This beam closes the rear end of the battery bay in a welded steel vehicle frame. It also takes the thrust of the rear axle.

- It fits between two side rails whose inner faces are 640 mm apart. The rails run from 120 to 160 mm above ground, and the beam must be flush with them at top and bottom.
- Two 40 mm lower rails butt against its front face, 170 mm either side of the centreline. At the same two places, a 40 mm post stands on the beam.
- A pair of lugs is welded to the middle of its rear face. They bring up to 2.05 kN forward or back and 1.1 kN up or down, 184 mm above ground and 30 mm behind that face.
- A battery tray is screwed on from below with M6, 100 mm either side of the centre. Equipment plates are screwed on from above with M6, at 255 mm.
- Only one side can be reached for each screw.
- Wet and salty roads; 40 a year.

The flush faces fix a height of 40 mm. A square tube of 40 × 40 × 2 gives it, and its closed section resists twist, which matters because the thrust acts 44 mm above the tube's middle.

Between the lower rails, 2.05 kN bends it with 2.05 × 340 / 4 = 174 N m, about 50 MPa, and 1.1 kN up or down adds 94 N m, about 27 MPa. The twist of up to 145 N m, shared by the two halves, adds about 13 MPa of shear. S235 has ample reserve and welds easily.

The tube is sawn square to 640 mm, so it needs no end preparation. Four 9 mm holes take M6 blind rivet nuts, since nobody can hold a nut inside a closed tube: two in the bottom wall at ±100 mm and two in the top wall at ±255 mm. During welding they also let hot air out after the side rails have shut both ends. The powder coat goes on after welding.

The model, in FreeCAD:

```python
"""Cross member. x runs across the vehicle from its centreline, and z points up from the tube's middle, 140 mm above ground."""

import FreeCAD as App
import Part
from FreeCAD import Vector

LEFT, RIGHT = -1, 1
SIDES = (LEFT, RIGHT)
TUBE = (40, 2, 4)
HALF = TUBE[0] / 2
RAIL_Y = 170
SIDE_RAIL_Y = 340
STUB_Y = (RAIL_Y + SIDE_RAIL_Y) / 2
NUT_HOLE = 9
TRAY_SCREW_Y = 100


def rounded_bar(size, corner, length):
    bar = Part.makeBox(length, size, size, Vector(-length / 2, -size / 2, -size / 2))
    return bar.makeFillet(corner, [e for e in bar.Edges if e.Length > size + 1])


length = 2 * (SIDE_RAIL_Y - HALF)
holes = [(side * y, wall, NUT_HOLE) for side in SIDES for y, wall in ((TRAY_SCREW_Y, -1), (STUB_Y, 1))]
size, wall_thickness, corner = TUBE

part = rounded_bar(size, corner, length).cut(
    rounded_bar(size - 2 * wall_thickness, corner - wall_thickness, length)
)
for x, wall, d in holes:
    base = Vector(x, 0, wall * size / 2 - 2 * wall_thickness)
    part = part.cut(Part.makeCylinder(d / 2, 4 * wall_thickness, base))

result = part
Part.show(result)
```
